- Job: carry the left leg's swing-out arm on a gait trainer's back unit, and set the hip width by hand in 5 mm steps over 70 mm.
- Datum: hip axis at the hip drum's inner face; x back, y up, z outward. The unit's middle lies at z = −160 to −230.
- Guide in the unit: a channel at x = 165 to 177.15, 49.16 high from y = 85.92. It starts 129 mm from the middle.
- Clamp: three round teeth, radius 2, pitch 5, press on x = 177 at y = 124.5 to 131.5, 114 mm from the middle.
- End stop: a 6 mm screw at y = 98, 100 mm from the middle.
- Arm: turns on an upright 8 mm pin at x = 163, z = 10, in a 10 × 20 mm steel bush, y = 102 to 122. When shut, its pocket reaches forward to x = 113.5, z = 0 to 16, y = 101.97 to 122.03.
- Latch bolt: 8 mm, along x at y = 108.5, z = 10, its end at x = 123.
- A 5 mm harness passes from unit to arm at y = 112.
- Load: 120 N m about z, reversing at every step.
- 50 a year.

If the upright pin took the 120 N m alone, its short bush would wear loose. So the part runs on past the pin as a finger, 16 mm thick and 20 high, that fills the arm's pocket. At its root 120,000 / (16 × 20² / 6) = 113 MPa. The load reverses, so both root corners have a 7.5 mm radius. The latch bolt enters the finger's tip by 9 mm.

The bar is 12 × 49 mm and ends at z = −158. That is 2 mm short of the middle at the narrowest setting, and leaves 57 mm in the channel at the widest.

Seventeen notches at 5 mm pitch serve three teeth at 15 settings. A through slot for the end-stop screw limits travel to 70 mm. The harness lies in a groove in the bar's back and wraps round the bush.

In 7075-T6, hard-anodised to slide, this shape is too weak. At the widest setting 44 mm of the slot stands outside the channel, above a strip of only 8.75 × 12 mm. The 120 N m twists the bar with about 120,000 / 49 = 2,450 N at its edges, and bends that strip to and fro at some 2,450 × 22 / (8.75 × 12² / 6) = 257 MPa. The alloy bears about 160 MPa reversed, and a hard coat can halve that, which is too little for the finger's 113 MPa as well. So the part is made of 42CrMo4, quenched and tempered to 1,000 MPa, which bears about 450 MPa reversed. It weighs 850 g, 2.8 times as much as in the alloy.

It is milled from four sides after the heat treatment, so that it stays straight, then phosphated with the bush's bore masked. A baked PTFE lacquer on the bar, 0.015 mm thick, lets it slide by hand and keeps rust off. Phosphate alone does not, so lug and finger are oiled at assembly. Glued PTFE tape, 0.1 mm on each face, would not fit the channel, which is only 0.15 mm deeper than the bar. Lead-ins of 0.8 mm help bar and finger to enter.

The model, in FreeCAD:

```python
"""Left pelvic slider: 42CrMo4, quenched and tempered to 1,000 MPa, with a baked PTFE lacquer on the bar."""

import math
import FreeCAD as App
import Part
from FreeCAD import Vector

HALF_PELVIS = 175
RANGE = {"width": (-15, 55)}
LEAD_IN = 0.4
PRESS = 0.02
SLOT_LEAD_IN = 0.8
TOOTH_PITCH = 5
TOOTH_R = 2
NOTCH_DEPTH = 1.5
TOOTH_BASE = TOOTH_R - NOTCH_DEPTH  # from the notched face to the face that the teeth stand on
GROOVE_W = 5.5
ARM_Y = (86, 135)
ARM_T = 24
SWING_PIN = (163, 10)
LUG_Y = (102, 122)  # the arm's pocket is 0.03 clear above and below
LUG_R = 10
SWING_BUSH_D = 10
FINGER_TIP, FINGER_Z = 114, 16  # the lug runs on as a finger that lies in the arm and takes the hip's torque off the pin
FINGER_ROOT_R = 7.5  # on both sides of the finger, whose load reverses at every step
BOLT_AT = (108.5, SWING_PIN[1])
BOLT_D = 8
BOLT_L = 40
BOLT_X = 83
HARNESS_Y = {"slider": 112}
HARNESS_WAY = 6.6
BAR_X, BAR_END, BAR_SHOULDER, BAR_STOP = (165, 177), -158, -5, (100, 98)  # the unit's channel is 0.15 deeper and 0.16 higher than the bar
JAW_TEETH = 3
JAW_ROW = (124.5, 131.5)
BOX_KNOBS = [(-114, 147), (114, 147)]


def arc(a, centre, b):
    """The arc about centre from a to b, less than half a turn."""
    out = (a + b) * 0.5 - centre
    out.normalize()
    return Part.Arc(a, centre + out * (a - centre).Length, b).toShape()


def prism(points, start, end):
    """A polygon in (y, z), extruded along x from start to end."""
    corners = [Vector(start, y, z) for y, z in points]
    return Part.Face(Part.makePolygon(corners + corners[:1])).extrude(Vector(end - start, 0, 0))


def slot(width, y, z0, z1, start, end):
    """A round-ended slot along z, from centre to centre, extruded along x from start to end."""
    r = width / 2
    a, b = Vector(start, y - r, z0), Vector(start, y + r, z0)
    c, d = Vector(start, y + r, z1), Vector(start, y - r, z1)
    wire = Part.Wire([
        Part.Arc(a, Vector(start, y, z0 - r), b).toShape(),
        Part.LineSegment(b, c).toShape(),
        Part.Arc(c, Vector(start, y, z1 + r), d).toShape(),
        Part.LineSegment(d, a).toShape(),
    ])
    return Part.Face(wire).extrude(Vector(end - start, 0, 0))


def row(count, middle=0.0):
    return [middle + TOOTH_PITCH * (k - (count - 1) / 2) for k in range(count)]


def notch(half):
    """The hollow of a notch along y under x = 0: flanks at 45 degrees that lead a tooth in, and a round root."""
    flank = TOOTH_R * math.sqrt(0.5)
    lines = Part.makePolygon([
        Vector(TOOTH_BASE - flank, -half, flank),
        Vector(TOOTH_BASE, -half, 2 * flank),
        Vector(TOOTH_BASE, -half, -2 * flank),
        Vector(TOOTH_BASE - flank, -half, -flank),
    ])
    root = Part.Arc(Vector(TOOTH_BASE - flank, -half, -flank), Vector(-NOTCH_DEPTH, -half, 0),
                    Vector(TOOTH_BASE - flank, -half, flank)).toShape()
    hollow = Part.Face(Part.Wire(lines.Edges + [root])).extrude(Vector(0, 2 * half, 0))
    ends = []
    for way in (-1, 1):
        y = way * half
        lines = Part.makePolygon([
            Vector(-NOTCH_DEPTH, y, 0),
            Vector(TOOTH_BASE, y, 0),
            Vector(TOOTH_BASE, y, 2 * flank),
            Vector(TOOTH_BASE - flank, y, flank),
        ])
        root = arc(Vector(TOOTH_BASE - flank, y, flank), Vector(TOOTH_BASE, y, 0), Vector(-NOTCH_DEPTH, y, 0))
        section = Part.Face(Part.Wire(lines.Edges + [root]))
        ends.append(section.revolve(Vector(0, y, 0), Vector(-way, 0, 0), 180))
    return hollow.multiFuse(ends)


LUG_FRONT = SWING_PIN[0] - LUG_R
WIDTH_NOTCH_HALF = (JAW_ROW[1] - JAW_ROW[0]) / 2 + 0.3
WIDTH_NOTCHES = row((RANGE["width"][1] - RANGE["width"][0]) // TOOTH_PITCH + JAW_TEETH, BOX_KNOBS[1][0] - HALF_PELVIS - sum(RANGE["width"]) / 2)

(front, back), (pin_x, pin_z), nose = BAR_X, SWING_PIN, BAR_END + SLOT_LEAD_IN
stop, harness = BAR_STOP[0] - HALF_PELVIS, HARNESS_Y["slider"]

# lug and finger
y = LUG_Y[0]
pin = Vector(pin_x, y, pin_z)
rise = FINGER_Z + FINGER_ROOT_R - pin_z
reach = math.sqrt((LUG_R + FINGER_ROOT_R) ** 2 - rise ** 2)
upper = Vector(pin_x - reach, y, FINGER_Z + FINGER_ROOT_R)
lower = Vector(LUG_FRONT - FINGER_ROOT_R, y, -FINGER_ROOT_R)
top = Vector(pin_x, y, pin_z + LUG_R)
touch = pin + (upper - pin) * (LUG_R / (LUG_R + FINGER_ROOT_R))
upper_foot = Vector(upper.x, y, FINGER_Z)
lower_foot = Vector(lower.x, y, 0)
lug_foot = Vector(LUG_FRONT, y, -FINGER_ROOT_R)
finger = Part.makePolygon([upper_foot, Vector(FINGER_TIP, y, FINGER_Z), Vector(FINGER_TIP, y, 0), lower_foot])
heel = Part.makePolygon([lug_foot, Vector(LUG_FRONT, y, -2 * FINGER_ROOT_R), Vector(back, y, -2 * FINGER_ROOT_R),
                         Vector(back, y, pin_z + LUG_R), top])
lug_wire = Part.Wire([arc(top, pin, touch), arc(touch, upper, upper_foot)] + finger.Edges
                     + [arc(lower_foot, lower, lug_foot)] + heel.Edges)
lug = Part.Face(lug_wire).extrude(Vector(0, LUG_Y[1] - LUG_Y[0], 0))

# bar
corners = [Vector(x, ARM_Y[0], z) for x, z in (
    (front + SLOT_LEAD_IN, BAR_END), (back - SLOT_LEAD_IN, BAR_END), (back, nose), (back, BAR_SHOULDER), (LUG_FRONT, BAR_SHOULDER),
    (LUG_FRONT, -22), (front, -22), (front, nose))]
bar = Part.Face(Part.makePolygon(corners + corners[:1])).extrude(Vector(0, ARM_Y[1] - ARM_Y[0], 0))
slider = bar.fuse(lug).removeSplitter()

cuts = []
for edge, face, way in zip(ARM_Y, LUG_Y, (SLOT_LEAD_IN, -SLOT_LEAD_IN)):  # lead-ins of bar and finger
    cuts.append(prism([(edge, BAR_END), (edge + way, BAR_END), (edge, nose)], front, back))
    cuts.append(prism([(face, FINGER_Z), (face + way, FINGER_Z), (face, FINGER_Z - SLOT_LEAD_IN)], FINGER_TIP, LUG_FRONT - 4))

# reamed hole for the swing pin's bush, with a lead-in
bush_r = (SWING_BUSH_D - PRESS) / 2
cuts.append(Part.makeCylinder(bush_r, LUG_Y[1] - LUG_Y[0], Vector(pin_x, LUG_Y[0], pin_z), Vector(0, 1, 0)))
cuts.append(Part.makeCone(bush_r + LEAD_IN, bush_r, LEAD_IN, Vector(pin_x, LUG_Y[1], pin_z), Vector(0, -1, 0)))

# the harness lies in the bar's back and wraps the pin's bush
for start, floor in ((BAR_END - HARNESS_WAY, back - GROOVE_W), (2.5, pin_x - 3), (FINGER_Z + 0.05, LUG_FRONT - 2)):
    cuts.append(slot(HARNESS_WAY, harness, start + HARNESS_WAY / 2, ARM_T, floor, back))

# for the latch bolt
cuts.append(Part.makeCylinder((BOLT_D + 0.1) / 2, BOLT_X + BOLT_L + 1 - FINGER_TIP, Vector(FINGER_TIP, *BOLT_AT), Vector(1, 0, 0)))
cuts.append(slot(6.5, BAR_STOP[1], stop - RANGE["width"][1] + 0.25, stop - RANGE["width"][0] - 0.25, front, back))

hollow = notch(WIDTH_NOTCH_HALF)
for z in WIDTH_NOTCHES:
    cuts.append(hollow.translated(Vector(back, sum(JAW_ROW) / 2, z)))

for tool in cuts:
    slider = slider.cut(tool)

result = slider.removeSplitter()
Part.show(result)
```
